Six hundred a year, please, of the piece that passes a level reference round a robot's elbow. It swivels on the elbow axle and joins two rods.

Heights are from the arm's middle plane. On the axle sit two taper roller bearings, 40 x 68 x 19 mm, at 172 to 191 and 221 to 240 mm, and inside them a 68 mm lip seal from 164 to 171. The axle's end, at 252 mm, needs a snap-in cap. The arm's fork ends at 146 mm. A calibration pendulum needs a pad above the hub.

Each rod turns on a stud with a 28 mm pilot, 12 mm long, and an M20 thread that ends 34 mm deep. Both studs are 300 mm from the axle. The front one, 32° above level, stands on a face at 188 mm that looks towards the arm. The rear one, at 150°, stands on a face at 249 mm that looks away. The rods push or pull with 11 kN at 171 mm (front) and 7 kN at 266 mm (rear).

Three points with loads in one plane call for a triangle. It is sand cast in ductile iron without a core: a 38 mm plate at mid-height 225 mm, with a triangular window that leaves bars about 40 mm wide.

The front rod pulls 54 mm beside the plate's middle, which gives 11 x 54 = 590 N m across the plate. Even if a single bar took all of it and the pull too, it would bear about 80 MPa.

The hub is 114 mm across and runs from 149 to 266 mm. That clears the fork by 3 mm and covers the axle's end, with a groove for the cap's bead. Both 68 mm seats are finished in one clamping, because the bearings must run in line; a 61 mm shoulder between them takes their thrust.

The corner bosses are 82 mm across and are milled from opposite sides, as the two studs look opposite ways.

The pendulum's pad is cast to 72 mm above the axle's centre. Left raw, its top would fall away by 1.5° of draft to both sides and give no true level, so it is milled flat and level at 68 mm, in the same clamping as the stud pilots. The plate's top bar stands over the pad, so the flank of an end mill cuts it through the window.

The model, in CadQuery:

```python
"""Elbow link."""

import math
import cadquery as cq

LINK_ARM, LINK_FRONT, LINK_REAR = 300, 32, 150
DRAFT = 1.5
STOCK = 4
LEAD_IN = 0.8
JIG_POINT = 118
SEAT_PRESS = 0.03  # the seats of outer rings are bored P7
EYE_R = 41
UPPER_ROD_Z, LOWER_ROD_Z, ROD_W, ROD_GAP = 163, 274, 46, 2
LINK_Z, LINK_T, LINK_HUB_R, LINK_HUB_IN, LINK_HUB_OUT, LINK_SEATS = 225, 38, 57, 149, 266, (191, 221)
LINK_BEARING_D = 68  # 32008
STUD_PILOT, STUD_PILOT_L, STUD_THREAD_L = 28, 12, 22
STUD_THREAD, STUD_PITCH = 20, 2.5
CAP_NECK = 2.4
SLOPE = math.tan(math.radians(DRAFT))


class Eye:
    def __init__(self, x, y, r):
        self.x, self.y, self.r = x, y, r


def polar(radius, angle, about=(0, 0)):
    return about[0] + radius * math.cos(math.radians(angle)), about[1] + radius * math.sin(math.radians(angle))


def outline(workplane, stations):
    """A closed wire through corners (x, y), rounded corners (x, y, r) and round eyes, taken anticlockwise."""
    spots = [(s.x, s.y, s.r) if isinstance(s, Eye) else (s[0], s[1], 0) for s in stations]
    ways = []
    for (xa, ya, ra), (xb, yb, rb) in zip(spots, spots[1:] + spots[:1]):
        dx, dy = xb - xa, yb - ya
        ways.append(math.degrees(math.atan2(dy, dx) + math.asin((ra - rb) / math.hypot(dx, dy))))
    turns = []
    for k, (station, (x, y, radius)) in enumerate(zip(stations, spots)):
        centre, way, turn = (x, y), ways[k - 1], (ways[k] - ways[k - 1]) % 360
        if not radius and len(station) > 2 and station[2]:
            turn -= 360 * (turn > 180)
            radius = math.copysign(station[2], turn)
            start = polar(-radius * math.tan(math.radians(turn / 2)), way, centre)
            centre = polar(radius, way + 90, start)
        turns.append([polar(radius, way + turn * f - 90, centre) for f in ((0, 0.5, 1) if radius else (0,))])
    wire = workplane.moveTo(*turns[0][0])
    for k, points in enumerate(turns):
        if k:
            wire = wire.lineTo(*points[0])
        if len(points) > 1:
            wire = wire.threePointArc(points[1], points[2])
    return wire.close()


def turned(profile):
    """A solid of revolution about Z through (radius, z) or (radius, z, fillet)."""
    return outline(cq.Workplane("XZ"), profile).revolve(360, (0, 0), (0, 1))


def boss(at, radius, z0, z1, edge=3, parting=0):
    """A round boss with draft, widest at the parting or at the end that is nearest to it."""
    mid = min(max(parting, z0), z1)
    side = [(radius - SLOPE * (mid - z0), z0, edge * (mid > z0)), *[(radius, mid)] * (z0 < mid < z1), (radius - SLOPE * (z1 - mid), z1, edge * (mid < z1))]
    return turned([(0, z0), *side, (0, z1)]).translate((*at, 0))


def slab(stations, z0, z1, edge, parting, windows=()):
    """A cast plate with draft both ways from the parting; edge rounds both faces."""
    halves = []
    for height in (parting - z0, z1 - parting):
        half = outline(cq.Workplane("XY"), stations).extrude(height, taper=DRAFT)
        for window in windows:
            half = half.cut(outline(cq.Workplane("XY"), window).extrude(height, taper=-DRAFT))
        halves.append(half.faces(">Z").edges().fillet(edge))
    lower, upper = halves
    return upper.union(lower.mirror("XY")).translate((0, 0, parting))


def stud_seat():
    """What the stud's face, pilot and thread take away, with the face at z = 0 and the hole below it."""
    pilot, core = STUD_PILOT / 2, (STUD_THREAD - STUD_PITCH) / 2
    shoulder = -STUD_PILOT_L - 1
    tapped = shoulder - STUD_THREAD_L - 3
    drilled = tapped - 2.5 * STUD_PITCH
    return turned([
        (0, drilled - core / math.tan(math.radians(JIG_POINT / 2))),
        (core, drilled), (core, tapped),
        (STUD_THREAD / 2, tapped), (STUD_THREAD / 2, shoulder),
        (pilot, shoulder), (pilot, -LEAD_IN), (pilot + LEAD_IN, 0),
        (EYE_R + 5, 0), (EYE_R + 5, STOCK + 1), (0, STOCK + 1),
    ])


def hub_bore():
    """What the hub's faces, bearing seats, shoulder and groove take away."""
    seat = (LINK_BEARING_D - SEAT_PRESS) / 2
    shoulder = (LINK_BEARING_D - 7) / 2
    # groove for the cap's bead
    groove, groove_top = (LINK_BEARING_D + 1.6) / 2, LINK_HUB_OUT - CAP_NECK
    groove_floor = groove_top - 2.15
    return turned([
        (0, LINK_HUB_IN - STOCK - 1), (LINK_HUB_R + 4, LINK_HUB_IN - STOCK - 1), (LINK_HUB_R + 4, LINK_HUB_IN),
        (seat + LEAD_IN, LINK_HUB_IN), (seat, LINK_HUB_IN + LEAD_IN), (seat, LINK_SEATS[0]),
        (shoulder, LINK_SEATS[0]), (shoulder, LINK_SEATS[1]),
        (seat, LINK_SEATS[1]), (seat, groove_floor), (groove, groove_floor), (groove, groove_top), (seat, groove_top),
        (seat, LINK_HUB_OUT - LEAD_IN), (seat + LEAD_IN, LINK_HUB_OUT),
        (LINK_HUB_R, LINK_HUB_OUT), (LINK_HUB_R, LINK_HUB_OUT + STOCK + 1), (0, LINK_HUB_OUT + STOCK + 1),
    ])


FRONT_CORNER, REAR_CORNER = polar(LINK_ARM, LINK_FRONT), polar(LINK_ARM, LINK_REAR)
LOWER_STUD_Z = LOWER_ROD_Z - ROD_W / 2 - ROD_GAP
LINK_STUD_Z = UPPER_ROD_Z + ROD_W / 2 + ROD_GAP


def elbow_link_casting():
    window = [(-205, 136, 15), (0, 26, 70), (200, 142, 9)]
    arm = slab([Eye(0, -4, 24), Eye(*FRONT_CORNER, 23), Eye(*REAR_CORNER, 27)], LINK_Z - LINK_T / 2, LINK_Z + LINK_T / 2, 10, LINK_Z, [window])
    back, front = LINK_HUB_IN - STOCK, LINK_HUB_OUT + STOCK
    hub = turned([(0, back), (LINK_HUB_R - 2, back), (LINK_HUB_R, LINK_Z), (LINK_HUB_R - 1, front - 18, 10), (42, front - 8, 3), (41, front), (0, front)])
    core = turned([(0, back - 1), (26, back - 1), (24, LINK_Z), (26, front + 1), (0, front + 1)])
    # pad for the calibration pendulum
    pad = slab([(-7, 32, 4), (15, 32, 4), (15, 72, 4), (-7, 72, 4)], LINK_Z - 30, LINK_Z + 22, 2, LINK_Z)
    return (
        arm.union(hub)
        .union(boss(FRONT_CORNER, EYE_R, LINK_STUD_Z - STOCK, LINK_Z + 28, 8, LINK_Z))
        .cut(boss(FRONT_CORNER, 22, LINK_Z + 20, LINK_Z + 30, 5, 300))
        .union(boss(REAR_CORNER, EYE_R, LINK_Z - 32, LOWER_STUD_Z + STOCK, 3, LINK_Z))
        .union(pad)
        .cut(core)
    )


# an end mill's flank levels the pad's top at 68, through the window
pendulum_pad = (
    cq.Workplane("XY", origin=(4, 80, LINK_Z - 31))
    .rect(50, 24)
    .extrude(53 + 1)
    .edges("|Z")
    .fillet(10)
)

fixture_holes = (
    cq.Workplane("XY", origin=(0, 0, LINK_Z))
    .pushPoints([(-205, 150), (192, 163)])
    .circle(6 / 2)
    .extrude(LINK_T / 2 + 1, both=True)
)

result = (
    elbow_link_casting()
    .cut(hub_bore())
    .cut(stud_seat().mirror("XY").translate((*FRONT_CORNER, LINK_STUD_Z)))
    .cut(stud_seat().translate((*REAR_CORNER, LOWER_STUD_Z)))
    .cut(pendulum_pad)
    .cut(fixture_holes)
)
```
